When a parked spraying helicopter rocks back on its skids, something other than the tail rotor has to meet the ground first. That is this part's job.

Datum: the point on the tail boom's axis above the socket. Sizes in mm, with the aircraft level.

- Socket: an upright blind bore of 8.1 diameter in an aluminium block, open at 40 below the datum, floor at 25 below.
- Tail rotor: axis 68 aft at the datum's height, radius 160, turning in an upright fore-and-aft plane 75 to the right.
- The skids' rear ends, on which it rocks: 1,035 forward and 445 below.
- A cover's edge runs 9 to the left of the boom's centre plane.
- Load: 50 N upward at the lower end.
- It hangs at the far end of the tail, so it must be light.
- Wet fields, fertiliser and pesticide. 300 a year.

The lower end has to be both low and far aft, so that it lands before the rotor does. A single bent tube does this. It drops straight from the socket, then rakes back at 40° and ends 120 mm aft and 253 mm below the boom's axis.

Rocking about the skids' ends, the tube touches at about 9°, while the rotor would touch at 14°.

The tube is 7075-T6, 8 mm outside with a 2 mm wall, and fits the socket with 0.1 mm for adhesive. At the socket's mouth, 50 N on a 120 mm lever gives 6,000 / 47 = 127 MPa, so it springs back after a knock.

This alloy is hard to bend, which sets the radius. At 60 mm the outer skin stretches by 4 / 60 = 6.7 %; a tighter bend would come close to cracking it. In the centre plane the tube clears the cover's edge by 5 mm.

The part in CadQuery (millimetres):

```python
"""Tail guard. Its origin is the middle of the tube's upper end, on the socket's floor, 25 below the datum; Y points aft and Z up."""

import math
import cadquery as cq

GUARD_D, GUARD_WALL, GUARD_TOP, GUARD_KNEE, GUARD_RAKE, GUARD_L, GUARD_BEND = 8, 2, 420, 335, 40, 187, 60


def sin(angle):
    return math.sin(math.radians(angle))


def cos(angle):
    return math.cos(math.radians(angle))


# height at which the bend starts
bend_z = GUARD_KNEE - GUARD_TOP + GUARD_BEND * math.tan(math.radians(GUARD_RAKE / 2))

guard_path = (
    cq.Workplane("YZ")
    .moveTo(0, 0)
    .lineTo(0, bend_z)
    .threePointArc(
        (GUARD_BEND * (1 - cos(GUARD_RAKE / 2)), bend_z - GUARD_BEND * sin(GUARD_RAKE / 2)),
        (GUARD_BEND * (1 - cos(GUARD_RAKE)), bend_z - GUARD_BEND * sin(GUARD_RAKE)),
    )
    .lineTo(GUARD_L * sin(GUARD_RAKE), GUARD_KNEE - GUARD_TOP - GUARD_L * cos(GUARD_RAKE))
)

guard = (
    cq.Workplane("XY")
    .circle(GUARD_D / 2)
    .circle(GUARD_D / 2 - GUARD_WALL)
    .sweep(guard_path)
)

result = guard
```
